An aileron steers the drone in roll. One is needed for each wing, 80 a year in all, and one shape should serve both sides.

- Hinge line 462 mm long. A 2 mm steel pin, 16 mm long, at each end sits in a fixed rib 1 mm away; the rib is 6 mm thick.
- Trailing edge 48.5 mm behind the hinge line at the inner end, 41 mm at the outer end.
- Wing thickness at the hinge line: about 13 mm inside, 11 mm outside.
- Travel ±20°, without opening a gap to the wing ahead.
- A control horn of 2.5 mm sheet is glued in 225 mm from the inner end. Its tab is 7 mm long, centred 10.5 mm behind the hinge line.
- Air load up to 300 Pa over the whole surface, taken at one horn.
- Outdoors, wet and dry.

One horn drives the whole length, so the aileron must be stiff in twist and still light. Solid spruce does that in one piece of about 75 g, where a hollow one would need skins, ribs and glue. The load is mild: 300 Pa on 462 by 45 mm gives 0.14 N m. A router shapes it in two set-ups, and paint keeps the wet out of its faces.

The nose is round about the hinge line, with a radius of about 6.5 mm inside and 5.6 mm outside. It turns in place, so the gap ahead stays the same at ±20°. Behind it two flat faces run to a trailing edge 1.6 mm thick, which survives handling.

Holes of 2.05 mm, 9 mm deep, take the pins and leave 7 mm standing out: 1 mm of gap and 6 mm of rib. A slot 2.7 mm wide goes right through for the horn. The tab ends about 2.5 mm short of the far face, where paint alone would leave an open pocket for rain, so the slot is filled flush with epoxy as the horn is glued in. The section is symmetric, and the slot is long enough to take the tab from either face, so the piece turned over fits the other wing.

The part in CadQuery (millimetres):

```python
"""Aileron."""

import math
import cadquery as cq

LINK_T = 2.5
LONG, CHORDS, HORN_Y = 462.303, (48.5, 41), 225
NOSE = 6.4
WEDGE = math.asin((NOSE - 0.8) / CHORDS[0])
NOSES = NOSE, 0.8 + CHORDS[1] * math.sin(WEDGE)
PIN_DEEP = 9
HORN_TAB = (-14, -7)
MORTISE = (7.6, LINK_T + 0.2)


def flap_section(y, r, chord):
    s, c = math.sin(WEDGE), math.cos(WEDGE)
    return (
        cq.Workplane("XZ", origin=(0, y, 0))
        .moveTo(-r * s, r * c)
        .lineTo(-chord, (r - chord * s) / c)
        .lineTo(-chord, (chord * s - r) / c)
        .lineTo(-r * s, -r * c)
        .threePointArc((r, 0), (-r * s, r * c))
        .close()
        .val()
    )


sections = [flap_section(y, r, chord) for y, r, chord in zip((0, LONG), NOSES, CHORDS)]
surface = cq.Workplane(obj=cq.Solid.makeLoft(sections, True))

pins = (
    cq.Workplane("XZ").circle(2.05 / 2).extrude(-PIN_DEEP)
    .add(cq.Workplane("XZ", origin=(0, LONG, 0)).circle(2.05 / 2).extrude(PIN_DEEP))
)
for pin in pins.vals():
    surface = surface.cut(cq.Workplane(obj=pin))

# for the horn, square to the lower face
mortise = (
    cq.Workplane(cq.Plane(
        origin=(sum(HORN_TAB) / 2, HORN_Y, 0),
        xDir=(math.cos(WEDGE), 0, -math.sin(WEDGE)),
        normal=(math.sin(WEDGE), 0, math.cos(WEDGE)),
    ))
    .slot2D(sum(MORTISE), MORTISE[1])
    .extrude(10, both=True)
)

result = surface.cut(mortise)
```
